The wide door of a switch case must stop at 90° so that it doesn't swing into the aisle. Design the link that stops it.

Origin: the link's pivot on the case, an 8 mm shouldered screw with 4 between head and seat. The door's hinge axis is 360 to the left, on a line parallel to the case front. The door carries an 8 mm pin 540 from its hinge, so the pin stands 180 to the right of the pivot when shut.

The link lies under the door. The case front is 12 behind the pivot line, and the case ends 677 to the right. Nothing may stick out when the door is shut.

Allow for someone leaning on the open door with 150 N at its free edge, 1,010 from the hinge. Indoor use; 1,500 a year.

At 90° the pin is √(360² + 540²) = 649 from the pivot, against 180 when shut. One flat bar with a long slot covers that range without a second joint, and the slot's end is the stop.

The slot is 8.6 wide for the 8 mm pin. Its end centres lie at 177 and 648.7, so the pin has 3 to spare when shut and meets the far end at 90°.

The bar is 20 wide, which clears the case front by 2, and ends at 659, inside the case's length. At 3.42 thick it turns freely in the 4 space under the pivot screw.

A 150 N push pulls on the link with 150 × 1,010 / 300 = 505 N. The two strips beside the slot total 39 mm², so they see 13 MPa. Plain S235 is enough, laser cut and zinc plated.

CAD program (build123d, mm):

```python
"""Door stay."""

from math import atan2, degrees
from build123d import *

RIGHT = Vector(1, 0, 0)
LEFT = -RIGHT
STRIP = 3.42
DEPTH = 292
HEIGHT = 533
ARM_W = 20
DOOR_DEPTH = 24
DOOR_H = 465
DOOR_WASHER = 2
DOOR_SWING = 90
DOOR = Vector(30, DEPTH + DOOR_DEPTH / 2, HEIGHT / 2)
DOOR_FOOT = (HEIGHT - DOOR_H) / 2
STAY_SHOULDER = 10
WASHER = 1.6
STAY_PIN = Vector(DOOR.X + 540, DOOR.Y, DOOR_FOOT)
STAY = Vector(DOOR.X + 360, DOOR.Y, DOOR_FOOT - WASHER - STAY_SHOULDER + DOOR_WASHER)


def polar(radius, angle):
    return (RIGHT * radius).rotate(Axis.Z, angle)


def heading(way):
    return degrees(atan2(way.Y, way.X))


def arm(tip, width=ARM_W, root=Vector()):
    """A round-ended arm in the sketch being drawn."""
    with Locations((root + tip) / 2):
        SlotCenterToCenter((tip - root).length, width, rotation=heading(tip - root))


shut, wide = STAY_PIN.X - STAY.X - 3, (polar(STAY_PIN.X - DOOR.X, DOOR_SWING) + LEFT * (STAY.X - DOOR.X)).length - 0.3
with BuildPart() as stay:
    with BuildSketch():
        arm(RIGHT * wide)
        Circle(4.1, mode=Mode.SUBTRACT)
        with Locations(((shut + wide) / 2, 0)):
            SlotCenterToCenter(wide - shut, 8.6, mode=Mode.SUBTRACT)
    extrude(amount=STRIP)

result = stay.part
```
